A technician sets the end cushion of our cylinder with this needle, using a screwdriver from the cap's side. It throttles trapped air at up to about 19 bar.

The stepped hole in the cap, with depths from the side face:
- 9 mm bore to 8.2
- M4 x 0.5 thread from there to 15.2
- 3.5 mm core to 17.5, ending at a 2 mm orifice
- the 2 mm bleed hole enters the core at 16

A circlip across the bore takes up 1.1 to 1.9, and the needle must not come out past it. An O-ring, 6.5 x 1.5, seals the needle in the 9 mm bore.

Adjustment should run over about three turns, from shut to fully open. The air is filtered, the temperature -30 to +80 °C. Two go into each cylinder, so 12,000 a year.

Fine thread, cone and seal groove must share one axis, so I turn the needle from free-cutting brass, which also runs well in an aluminium thread.

The head is 8.9 across, with a groove 6.6 across and 2 wide. The O-ring is squeezed from 1.5 to 1.2, or 20 per cent. At 19 bar the air pushes on it with 64 mm² x 1.9 = 121 N, which the M4 thread carries; 4.6 mm stay engaged even when fully open.

The thread ends 10.9 from the head's face. With the needle shut that is 14.4 deep, short of the bleed hole, so air always reaches the 2.6 mm stem. From there a cone falls to 1.2 over 2.5 mm.

Between the circlip and the seat the needle travels 1.63 mm, or 3.3 turns, and its tip just leaves the orifice at the end. The slot is 1 x 1 mm.

CAD program (build123d, mm):

```python
"""Cushion screw."""

from build123d import *

SLIP = 0.1
M4_FINE = (4, 0.5, 3.5)
NEEDLE_BORE = 9
NEEDLE_HEAD = 4.2
NEEDLE_SHANK = 10.9
NEEDLE_STEM = 12.9
NEEDLE_L = 15.4
NEEDLE_HEAD_D, NEEDLE_STEM_D, NEEDLE_TIP_D = NEEDLE_BORE - SLIP, 2.6, 1.2
NEEDLE_GLAND_D, NEEDLE_GLAND_X, NEEDLE_GLAND_W, NEEDLE_SLOT = 6.6, 1.5, 2, 1  # O-ring seat
NEEDLE_RELIEF_D, NEEDLE_RELIEF = 3.2, 1.5


def turned(profile):
    """A solid about the x axis from (x, radius) points."""
    with BuildPart() as part:
        with BuildSketch():
            Polygon(*profile, align=None)
        revolve(axis=Axis.X)
    return part.part


head, gland, thread = NEEDLE_HEAD_D / 2, NEEDLE_GLAND_D / 2, M4_FINE[0] / 2
with BuildPart() as screw:
    add(turned([(0, 0), (NEEDLE_L, 0), (NEEDLE_L, NEEDLE_TIP_D / 2), (NEEDLE_STEM, NEEDLE_STEM_D / 2), (NEEDLE_SHANK, NEEDLE_STEM_D / 2),
                (NEEDLE_SHANK, thread - 0.4), (NEEDLE_SHANK - 0.4, thread), (NEEDLE_HEAD + NEEDLE_RELIEF, thread),
                (NEEDLE_HEAD + NEEDLE_RELIEF, NEEDLE_RELIEF_D / 2), (NEEDLE_HEAD, NEEDLE_RELIEF_D / 2), (NEEDLE_HEAD, head - 0.3), (NEEDLE_HEAD - 0.3, head),
                (NEEDLE_GLAND_X + NEEDLE_GLAND_W, head), (NEEDLE_GLAND_X + NEEDLE_GLAND_W, gland), (NEEDLE_GLAND_X, gland), (NEEDLE_GLAND_X, head), (0, head)]))
    Box(2 * NEEDLE_SLOT, NEEDLE_SLOT, NEEDLE_BORE, mode=Mode.SUBTRACT)

result = screw.part
```
